Pulling the mains cord must never load its terminals. This part grips the cord inside the housing of a 1.6 kg cooker, so the standard's test is 60 N of pull plus a twist. Datum: the cord's axis; distances downward.
- Cord: rubber sheath, 6.5 mm across, lying in a half-round groove in the housing above it.
- Two flat landings, one on each side of the cord, lie 2.25 mm below the axis. They have pilots for ST2.9 screws, 16 mm apart across the cord; screw heads are 2.4 mm high.
- A cover closes the space 8 mm below the axis.
- Along the cord, a grommet begins 7 mm from the screws' line.

The part lies beside live terminals and must not feed a flame. 100,000 a year.

A plain bar across the cord, drawn onto the landings by two screws, squeezes by a fixed amount however hard the fitter turns. The groove's top is 3.25 mm above the axis and the landings 2.25 mm below, which leaves 5.5 mm for a 6.5 mm cord: 1 mm of squeeze.

Smooth plastic could still let rubber creep, so two ridges, 0.3 mm high and 5 mm long, lie across the cord and bite into its sheath. The 60 N pull is to be tested.

Between landings and cover there are 5.75 mm. The screw heads take 2.4, so the bar is 3 mm thick. It is 24 × 8 mm with round ends, clear of the grommet, and has two 3.3 mm holes. I injection-mould it in PA6 with 30% glass, V0 grade, for stiffness and fire safety.

The part in OpenSCAD (millimetres):

```openscad
/* Cord clamp. z = 0 is the face that meets the landings, 2.25 mm below the cord's axis; z points up, the cord runs along x. */

$fn = 96;

DRAFT = 1;
SIDES = [-1, 1];
CLEAR_29 = 3.3;
CLAMP_PITCH = 16;
CLAMP_W = 8;
CLAMP_T = 3;
CLAMP_TOOTH = 0.3;

eps = 0.01;

// teeth bite the sheath
module teeth(length = 5, width = 1.4, taper = 30) {
    for (s = SIDES)
        translate([s * CLAMP_W / 4, 0, -eps])
            hull()
                for (e = SIDES)
                    translate([0, e * (length - width) / 2, 0])
                        cylinder(
                            h = CLAMP_TOOTH + eps,
                            r1 = width / 2 + eps * tan(taper),
                            r2 = width / 2 - CLAMP_TOOTH * tan(taper)
                        );
}

// drafted round end, its lower edge filleted
module bar_end(fillet = 0.5, steps = 24) {
    cz = fillet - CLAMP_T;
    cx = CLAMP_W / 2 + cz * tan(DRAFT) - fillet / cos(DRAFT);

    rotate_extrude()
        polygon(concat(
            [[0, -CLAMP_T], [0, 0], [CLAMP_W / 2, 0]],
            [for (i = [0 : steps])
                let (a = -DRAFT - i * (90 - DRAFT) / steps)
                [cx + fillet * cos(a), cz + fillet * sin(a)]]
        ));
}

module bar() {
    difference() {
        union() {
            hull()
                for (s = SIDES)
                    translate([0, s * CLAMP_PITCH / 2, 0])
                        bar_end();
            teeth();
        }
        for (s = SIDES)
            translate([0, s * CLAMP_PITCH / 2, -CLAMP_T - 1])
                cylinder(h = CLAMP_T + 2, d = CLEAR_29);
    }
}

bar();
```
